When someone pulls at a robot's locked lid, the thin plastic deck beside the latch wants to lift. Two small holders, one each side, tie it to the body. Datum: the line where the deck's underside would meet the body's inner face.

- The deck, 3 mm thick, rests on the holder and is fixed from above by an M5 screw, 13 mm inward of the datum. Nobody can reach underneath with a spanner.
- The body's inner face is printed plastic, hollow to a radius of 754 mm, and comes inward by 1.5° going down. It is free from 3 to 87 mm below the deck, and 38 mm to either side of the screw. It can't be drilled, as it shows outside.
- The lid's 500 N gives 250 N upward at each screw.
- Damp air; 80 a year.

With no drilling allowed, the holder has to be bonded, and the bond should work in shear. So I use an angle: a leg down the body's face and a short flange under the deck.

It is 2 mm 5052-H32, laser-cut and folded, 40 mm wide. The leg is 45 mm long and follows the 1.5° lean. Below the bend about 41 × 40 mm of it is bonded, so 250 N makes 0.15 MPa of shear; its lever of 13 mm adds about 0.29 MPa of peel at the ends. Across 40 mm the hollow face departs from flat by only 0.26 mm, which adhesive fills, so the leg stays flat.

The flange reaches 23 mm in, with a pressed-in M5 nut at 13 mm, so the screw needs no spanner below. The pull acts 12 mm from the leg's middle: 250 × 12 / (40 × 2² / 6) = 112 MPa, below this alloy's yield of about 190 MPa.

CAD program (FreeCAD, mm):

```python
"""Latch stay. Holds the deck down beside the latch."""

import math
import FreeCAD as App
import Part
from FreeCAD import Vector

CLINCH_HOLE = {3: 4.2, 4: 5.4, 5: 6.4, 6: 8.7}
TUB_DRAFT = 1.5
BRACKET_T = 2
BRACKET_LEG = 45
STAY_W = 40
STAY_HOLE = 13


def tan(degrees):
    return math.tan(math.radians(degrees))


def folded(points, t, width):
    """A bent sheet, centred on the YZ plane, that lies to the left of the points; each bend's inside radius is one thickness."""
    points = [Vector(0, y, z) for y, z in points]
    left = [Vector(1, 0, 0).cross(b - a).normalize() for a, b in zip(points, points[1:])]
    pairs = list(zip([left[0], *left], [*left, left[-1]]))
    other = [p + (a + b) * (t / (1 + a.dot(b))) for p, (a, b) in zip(points, pairs)]
    section = Part.Face(Part.makePolygon([*points, *other[::-1], points[0]]))
    sheet = section.translated(Vector(-width / 2, 0, 0)).extrude(Vector(width, 0, 0))
    for p, q, (a, b) in list(zip(points, other, pairs))[1:-1]:
        inside, outside = (q, p) if a.cross(b).x > 0 else (p, q)
        for corner, radius in ((inside, t), (outside, 2 * t)):
            edges = [e for e in sheet.Edges if e.CenterOfMass.distanceToPoint(corner) < 1e-4]
            sheet = sheet.makeFillet(radius, edges)
    return sheet


hole = STAY_HOLE
width = STAY_W

bracket = folded([(hole + 10, 0), (0, 0), (BRACKET_LEG * tan(TUB_DRAFT), -BRACKET_LEG)], BRACKET_T, width)
bracket = bracket.cut(Part.makeCylinder(CLINCH_HOLE[5] / 2, 3 * BRACKET_T, Vector(0, hole, -2 * BRACKET_T)))

result = bracket
Part.show(result)
```
